This cover protects the circuit board on top of a small screwdriving spindle, in a dry, dusty cell. Datum: the cover's front end, on the housing's flat top, 30 wide.

- Board 98 x 18, from 3.5 to 101.5, top face 3.1 up, cut in to a 9 wide neck from 23.5 to 35.5
- Parts and cables on it reach 7 up as far as station 60, and 14.1 up from station 66 on
- M2.5 threads in the housing at stations 29.5 and 110, 8 each side of centre
- Behind it, at 113.5, stands a connector block 24 wide and 17 high; leads pass between the two, within 10 of width
- A flat label, 35.2 x 15.2, must be shielded from rubbing
- No load but handling; removed for service
- Top at most 25 above the housing
- 300 a year

The contents are low in front and tall behind, so the cover is too: 9.5 high, then an R15 ramp up to 17, level with the connector block. It is milled from solid 6061 and satin anodised. At 300 a year a casting or moulding tool isn't justified.

It is hollowed from below in two depths. At 8 mm the front clears the 7 mm parts under a 1.5 roof; at 14.8 the rear clears the 14.1 mm ones under 2.2, or 1.2 beneath the label. The side walls are 2, which leaves the board 1 mm each side. Inside corners are R3.5, so a stout cutter can reach the full depth.

The hollow narrows to 10 at the four screws and leaves solid metal there for countersunk M2.5 heads. The board's neck passes between the front pair. At the rear the hollow runs out through the end, which is the way for the leads.

The label lies in a recess 36 x 16 and 1 deep, below the surface that gets rubbed.

The model, in CadQuery:

```python
"""Electronics cover."""

from math import acos, degrees, radians, sin
import cadquery as cq

CLEARANCE = {1.6: 1.8, 2: 2.2, 2.5: 2.7}
SUNK_BELOW = 0.1
CORNER_R = 1
COVER_X, COVER_L, COVER_W = 17.5, 113.5, 24
LOW_H, HIGH_H = 9.5, 17
RAMP_X, RAMP_R = 65.5, 15
RAMP_ANGLE = degrees(acos(1 - (HIGH_H - LOW_H) / RAMP_R))
RAMP_TOP_X = RAMP_X + RAMP_R * sin(radians(RAMP_ANGLE))
LABEL_X = 98.5
LABEL_L = 36
LABEL_W = 16
LABEL_R = 2
LABEL_DEPTH = 1
COVER_WALL, LOW_ROOM, HIGH_ROOM, HIGH_ROOM_X, POCKET_R, BOSS_R = 2, 8, 14.8, 80, 3.5, 3
TOP_SCREW_D, TOP_SCREW_Y, TOP_HEAD_D = 2.5, 8, 4.7  # ISO 14581
TOP_SINK_D = TOP_HEAD_D + 2 * SUNK_BELOW
LOW_SCREW_X = 47
HIGH_SCREW_X = 127.5


def cover_side():
    """The cover's side outline, from its front lower corner."""
    return (
        cq.Workplane("XZ")
        .moveTo(0, 0)
        .lineTo(0, LOW_H)
        .lineTo(RAMP_X - COVER_X, LOW_H)
        .tangentArcPoint((RAMP_TOP_X - COVER_X, HIGH_H), relative=False)
        .lineTo(COVER_L, HIGH_H)
        .lineTo(COVER_L, 0)
        .close()
    )


def cover_pocket(start, room):
    """The cover's hollow from start rearward: it goes round the screw bosses and runs out toward the connector block."""
    wide, narrow = COVER_W / 2 - COVER_WALL, TOP_SCREW_Y - BOSS_R
    boss, rear = LOW_SCREW_X - COVER_X, HIGH_SCREW_X - COVER_X
    side = [(start, wide)]
    if start < boss:
        side += [(boss - 2 * BOSS_R, wide), (boss - BOSS_R, narrow), (boss + BOSS_R, narrow), (boss + 2 * BOSS_R, wide)]
    side += [(rear - 2 * BOSS_R, wide), (rear - BOSS_R, narrow), (COVER_L + 2 * POCKET_R, narrow)]
    return (
        cq.Workplane("XY")
        .polyline([(x, -y) for x, y in side] + side[::-1])
        .close()
        .extrude(room)
        .edges("|Z")
        .fillet(POCKET_R)
    )


label = (
    cq.Workplane("XY", origin=(LABEL_X - COVER_X, 0, HIGH_H))
    .rect(LABEL_L, LABEL_W)
    .extrude(-LABEL_DEPTH)
    .edges("|Z")
    .fillet(LABEL_R)
)

cover = (
    cover_side()
    .extrude(COVER_W / 2, both=True)
    .faces("<Y or >Y")
    .edges()
    .filter(lambda e: e.Center().z > LOW_H - 0.1)
    .fillet(CORNER_R)
    .cut(label)
    .cut(cover_pocket(COVER_WALL, LOW_ROOM))
    .cut(cover_pocket(HIGH_ROOM_X - COVER_X, HIGH_ROOM))
)
for x, h in ((LOW_SCREW_X, LOW_H), (HIGH_SCREW_X, HIGH_H)):
    cover = (
        cover.copyWorkplane(cq.Workplane("XY", origin=(x - COVER_X, 0, h)))
        .pushPoints([(0, -TOP_SCREW_Y), (0, TOP_SCREW_Y)])
        .cskHole(CLEARANCE[TOP_SCREW_D], TOP_SINK_D, 90)
    )

result = cover
```
